Design the compound gear for the second reduction in a toy's gearbox. All gears have module 0.5 and a pressure angle of 20°. Datum: x along the gear's pin.

- Input: a pinion of 12 teeth, shift 0.3, from x = -2.7 to 0.4, 12.07 mm away. Reduce 3 to 1. A disc 18 mm across follows it from x = 0.4.
- Output: a clutch wheel of 36 teeth, unshifted, from x = -6.3 to -4, also 12.07 mm away. Reduce 3 to 1 again. When the clutch slips, this wheel slides 0.7 mm toward +x and back and must stay in mesh. Its hub is 4.4 mm across and ends 1.2 mm beyond the wheel.
- Pin: steel, 2 mm, between faces at x = -6.9 and 0.
- Torque at the output wheel: up to 0.024 N m.
- Speed: about 720 rpm.
- Yearly need: 100,000.

The two reductions fix the teeth: a wheel of 36 for the input and a pinion of 12 for the output. Twelve teeth at 20° would be undercut, and it takes a shift of (17 - 12) / 17 = 0.29 to avoid that. I use 0.3.

The sliding clutch wheel settles the lengths. Slipped, it covers x = -5.6 to -3.3. The pinion runs from -6.7 to -2.4, so it stays in full mesh, and 0.9 mm remains between the slipped wheel and my own wheel, which starts at -2.4. That wheel ends at -0.2, within the input pinion's width and 0.6 mm short of the disc. Its tips pass the clutch's hub by nearly 0.4 mm.

The force on the pinion's teeth is 0.024 / 0.009 = 2.7 N, which is light for acetal. Both sets of teeth are moulded in one piece, so there is no joint to slip. The 2.15 mm bore runs the whole 6.5 mm and is chamfered at both ends, so that it finds its pin easily.

CAD program (CadQuery, mm):

```python
"""Second gear."""

import math
import cadquery as cq

MODULE, PRESSURE_ANGLE, THINNING = 0.5, 20, 0.06
PINION_TEETH = 12
WHEEL_TEETH = 36
PINION_SHIFT = 0.3
GEAR_BORE = 2.15
SECOND_X = (-6.7, -2.4, -0.2)  # pinion, then wheel


def polar(radius, degrees):
    return radius * math.cos(math.radians(degrees)), radius * math.sin(math.radians(degrees))


def rod(*steps):
    """A round shape along x, through steps (x, diameter)."""
    profile = [(steps[0][0], 0), *((x, d / 2) for x, d in steps), (steps[-1][0], 0)]
    return cq.Workplane("XY").polyline(profile).close().revolve(360, (0, 0, 0), (1, 0, 0))


def half_tooth(teeth, shift, radius):
    """Half the angle that an involute tooth fills at a radius, in radians."""
    base, angle = MODULE * teeth / 2 * math.cos(math.radians(PRESSURE_ANGLE)), math.radians(PRESSURE_ANGLE)
    roll = math.acos(min(base / radius, 1))
    return (math.pi / 2 + 2 * shift * math.tan(angle) - THINNING / MODULE) / teeth + math.tan(angle) - angle - math.tan(roll) + roll


def toothed(teeth, start, end, shift=0):
    """Involute teeth; a shifted pinion's tips are shortened to keep their land."""
    pitch = MODULE * teeth / 2
    root, tip = pitch - MODULE * (1.25 - shift), pitch + MODULE * (1 + shift - shift * 0.6)
    foot = max(pitch * polar(1, PRESSURE_ANGLE)[0], root)
    foot = root if foot - root < 0.2 else foot
    middle = (foot + tip) / 2

    def at(radius, side, k):
        return polar(radius, 360 * k / teeth + side * math.degrees(half_tooth(teeth, shift, radius)))

    profile = cq.Workplane("YZ", origin=(start, 0, 0)).moveTo(*at(root, -1, 0))
    for k in range(teeth):
        if k > 0:
            profile = profile.lineTo(*at(root, -1, k))
        if foot > root:
            profile = profile.lineTo(*at(foot, -1, k))
        profile = (
            profile.threePointArc(at(middle, -1, k), at(tip, -1, k))
            .lineTo(*at(tip, 1, k))
            .threePointArc(at(middle, 1, k), at(foot, 1, k))
        )
        if foot > root:
            profile = profile.lineTo(*at(root, 1, k))
    return profile.close().extrude(end - start)


def gear_bore(start, end, d=GEAR_BORE):
    return rod((start, d + 0.4), (start + 0.3, d), (end - 0.3, d), (end, d + 0.4))


start, step, end = SECOND_X
result = (
    toothed(PINION_TEETH, start, step, PINION_SHIFT)
    .union(toothed(WHEEL_TEETH, step, end))
    .cut(gear_bore(start, end))
)
```
